- A lid for the open sheet-metal tray behind a 19-inch front panel. The tray holds mains-powered electronics that give off heat.
- The tray is 430 mm wide outside and 300 deep, and its front end is welded to the panel.
- Datum: upper edge of the rack unit, which the lid and its screws may not pass. The tray's sides end 5.2 mm below it, and its rear wall, on which the lid lies, 4 mm below it.
- Each side of the tray has two 3.2 mm pilot holes for 4.2 mm tapping screws, 12.8 mm below the datum and 110 mm before and behind the tray's middle. The screw heads are 3.4 mm high.
- The whole unit slides into the rack from the front, through an opening 450 mm wide.
- Fingers must stay out; the lid comes off for service.
- It stays hidden inside a cabinet, in dry air, and carries no load.
- Two trays a system: 200 a year.

Screws on top would not fit: the lid lies 2.8 mm below the unit's upper edge, and their heads are 3.4 mm high. So the lid is a channel whose 18 mm flanges reach down outside the tray and are screwed from the sides. Over the heads it is about 440 mm wide, which still passes the 450 mm opening.

- **Width:** 433.4 mm outside, so 431 inside, 1 mm more than the tray's width. Exactly the tray's width would leave no play for the folds, which vary by a few tenths of a millimetre, and at the welded front the tray's sides cannot give.
- **Length:** 297 mm. It ends 3 mm behind the front panel, clear of the welded seam.
- **Slots:** 24 of 100 × 4 mm in the rear half let warm air out through 95 cm². No finger passes 4 mm.
- **Screw holes:** four of 5 mm, with 0.4 mm of play round each 4.2 mm screw.

The sheet is 1.21 mm galvanised steel, cut by laser and folded twice. Nobody sees the lid in use, and the zinc protects it in dry air, so it is not painted.

The part in build123d (millimetres):

```python
"""Chassis cover. z = 0 is its upper face, 2.8 mm below the unit's upper edge; y = 0 is the tray's middle, and the front panel lies towards -y."""

from build123d import *

T12 = 1.21
SLOT_PITCH = 12.7
CHASSIS_W = 430
CHASSIS_D = 300
COVER_W = CHASSIS_W + 1 + 2 * T12  # 1 mm of play over the tray, for the spread of the folds
CUT = Mode.SUBTRACT
UP = (Align.CENTER, Align.CENTER, Align.MIN)
WAYS = {"+x": ((0, 1, 0), (1, 0, 0)), "-x": ((0, -1, 0), (-1, 0, 0)), "+y": ((-1, 0, 0), (0, 1, 0)),
        "-y": ((1, 0, 0), (0, -1, 0)), "+z": ((1, 0, 0), (0, 0, 1)), "-z": ((1, 0, 0), (0, 0, -1))}
HERE = [Location()]


def spot(x=0, y=0, z=0, way="+z"):
    """A place whose z points along way; on upright faces its y points up."""
    return Location(Plane((x, y, z), *WAYS[way]))


def on(frames, places):
    """Each of the places, taken in each of the frames."""
    frames = frames if isinstance(frames, list) else [frames]
    return [f * p for f in frames for p in (places if isinstance(places, list) else [places])]


def rod(d, z0, z1, at=HERE, mode=Mode.ADD):
    with Locations(*on(at, Pos(0, 0, z0))):
        Cylinder(d / 2, z1 - z0, align=UP, mode=mode)


def bore(d, z0, z1, at=HERE):
    rod(d, z0, z1, at, CUT)


def slots(length, width, z0, z1, at, mode=CUT):
    with BuildSketch() as outline:
        SlotOverall(length, width)
    extrude([p * outline.face() for p in on(at, Pos(0, 0, z0))], z1 - z0, mode=mode)


def outline_of(points):
    """A face through points (u, v), or (u, v, radius) for a rounded corner."""
    with BuildSketch() as outline:
        with BuildLine():
            Polyline(*[p[:2] for p in points], close=True)
        make_face()
        for u, v, radius in (p for p in points if len(p) == 3):
            fillet(outline.vertices().sort_by_distance((u, v, 0))[0], radius)
    return outline.face()


def prism(points, start, end, plane=Plane.XY, mode=Mode.ADD):
    extrude(plane.offset(start) * outline_of(points), end - start, dir=plane.z_dir, mode=mode)


def folded(points, t, start, end, plane):
    """Bent sheet: one face runs through the points, and the metal lies to their left."""
    line = [Vector(p) for p in points]
    ways = [(b - a).normalized() for a, b in zip(line, line[1:])]
    near, far = [], []
    for p, a, b in zip(line, [ways[0], *ways], [*ways, ways[-1]]):
        q = p + Vector(-(a + b).Y, (a + b).X) * (t / (1 + a.dot(b)))
        radii = [(), ()] if a is b else [(2 * t,), (t,)] if a.cross(b).Z > 0 else [(t,), (2 * t,)]
        near.append((p.X, p.Y, *radii[0]))
        far.append((q.X, q.Y, *radii[1]))
    prism(near + far[::-1], start, end, plane)


def channel(w, h):
    return [(w / 2, -h), (w / 2, 0), (-w / 2, 0), (-w / 2, -h)]


def vent_rows(count, y0, x=0):
    return [Pos(x, y0 + k * SLOT_PITCH) for k in range(count)]


COVER_SCREWS = [spot(s * COVER_W / 2, y, -10, side) for s, side in ((-1, "-x"), (1, "+x")) for y in (-110, 110)]

with BuildPart() as p:
    folded(channel(COVER_W, 18), T12, -CHASSIS_D / 2, CHASSIS_D / 2 - 3, Plane.XZ)
    slots(100, 4, -T12, 0, [row for x in (-120, 0, 120) for row in vent_rows(8, 0, x)])
    bore(5, -T12, 0, COVER_SCREWS)

result = p.part
```
